Operators read a pump controller's speed and faults through a window in its front plate. The display unit behind it stands on a key board and shows two lines of 16 characters.
- Datum: window centre, on the key board's front face; x right, y up, z towards the operator.
- Glass cell: 68 × 20 × 7 mm, of which 64.5 × 16 mm must be visible.
- Supports: 3 mm spacers with M2 screws, at x ±37.5, y ±15.5.
- Electrical: 5 V, through 16 plated holes of 1 mm in the 1.6 mm key board, 2.54 mm apart in a row at y 15.5, the first at x -32.
- Front plate: z 11 to 14, with a 72.3 × 25.3 mm window. A film covers it at z 14 and must stay flat.
- Room air at 5 to 40 °C; 500 a year.

Two lines of 16 characters are a stock format, so I buy a complete module: 500 a year don't pay for a display of our own. Its base is a glass-filled epoxy board, 80 × 36 × 1.6 mm, which reaches 2.5 mm past the screw centres on every side. The holes are 2.5 mm, for M2.

A frame of 71.3 × 24.3 mm surrounds the glass and leaves 0.5 mm to the window all round. It is 7.6 mm high, so its front comes to 3 + 1.6 + 7.6 = 12.2 mm. That is 1.2 mm inside the window, which leaves no open slit behind the plate, and still 1.8 mm short of the film.

The glass sits in a 7 mm deep pocket. A 0.6 mm lip holds its edges and leaves the 64.5 × 16 mm view open.

Sixteen 0.6 mm square pins run back 7.8 mm from the board's front face. They cross 1.6 + 3 + 1.6 = 6.2 mm of board, gap and key board, and 1.6 mm is left to solder.

The part in CadQuery (millimetres):

```python
"""Display. The origin lies 16 mm below the window's centre, on the front face of the display's own board, 4.6 mm in front of the key board's."""

import cadquery as cq

PCB = 1.6
LCD_Y, LCD_GAP, LCD_BEZEL, LCD_GLASS, LCD_VIEW = 16, 3, (71.3, 24.3, 7.6), (68, 20, 7), (64.5, 16)
LCD_HOLES = [(s * 37.5, LCD_Y + t * 15.5) for s in (-1, 1) for t in (-1, 1)]
LCD_PINS = [(-32 + 2.54 * k, LCD_Y + 15.5) for k in range(16)]

display = (
    cq.Workplane("XY")
    .moveTo(0, LCD_Y).rect(80, 36).extrude(-PCB)
    .moveTo(0, LCD_Y).rect(*LCD_BEZEL[:2]).extrude(LCD_BEZEL[2])
    .moveTo(0, LCD_Y).rect(*LCD_VIEW).cutBlind(LCD_BEZEL[2])
    .moveTo(0, LCD_Y).rect(*LCD_GLASS[:2]).cutBlind(LCD_GLASS[2])
    .pushPoints(LCD_PINS).rect(0.6, 0.6).extrude(-(LCD_GAP + 3 * PCB))
    .pushPoints(LCD_HOLES).hole(2.5)
)

result = display
```
